A blower casing has a 365 mm opening in each of its two 4 mm walls. Each opening needs a flange to which a cover can be screwed, again and again, gas-tight.

- Covers: 400 outside, eight holes for M6 × 12 screws on a 383 circle, the first at 22.5°. The front cover is 3 thick, the rear one 4; each has a 2 mm gasket.
- The rear cover is bolted to the motor, whose weight stands on a pedestal of its own, and must return to the same place. It has two 4.1 mm dowel holes on the same circle, at 45° and 225°.
- A 360 mm impeller passes through.
- Moist, slightly acid gas, 80 °C, up to 6 kPa. The same piece serves both walls; 80 a year.

The pressure on a cover is 0.006 × π × 182.5² = 628 N, or 78 N a screw. The screws' length sets the thickness instead. Through cover and gasket, 6 mm of thread remain at the rear and 7 at the front, so an 8 mm ring takes both without the screw touching bottom.

The ring is 400 outside and 365 inside, which matches cover and opening. On the 383 circle, an M6 thread has 5.5 mm of metal outside it and 6 inside.

It is laser-cut from 316L. The eight threads and two 3.98 mm dowel seats, a press fit for 4 mm pins, are made in one jig, so their places agree. All holes go through; the casing wall closes them once the ring is seal-welded on. That weld must run all round the bore, and be dressed flush for the impeller: a weld round the outside alone would let gas between ring and wall to the threads. The front ring's dowel seats stay empty.

The part in CadQuery (millimetres):

```python
"""Cheek ring. Tapped M6, reamed for two dowels, and seal-welded on a cheek (a wall of the casing), which closes its holes."""

from math import cos, radians, sin
import cadquery as cq


def circle_of(diameter, count, start=0):
    return [(diameter / 2 * cos(radians(start + 360 * k / count)), diameter / 2 * sin(radians(start + 360 * k / count))) for k in range(count)]


DISC_PIN_D = 4
IMPELLER_D = 360
INLET_COVER_D = 400
INLET_RING_T = 8
INLET_CIRCLE = 383
INLET_SCREWS = circle_of(INLET_CIRCLE, 8, 22.5)
COVER_BORE = IMPELLER_D + 5
DOWEL_SEAT = DISC_PIN_D - 0.02
DOWELS = circle_of(INLET_CIRCLE, 2, 45)

outer = INLET_COVER_D
bore = COVER_BORE
length = INLET_RING_T

result = (
    cq.Workplane("XY")
    .circle(outer / 2)
    .circle(bore / 2)
    .pushPoints(INLET_SCREWS)
    .circle(6 / 2)
    .pushPoints(DOWELS)
    .circle(DOWEL_SEAT / 2)
    .extrude(length)
)
```
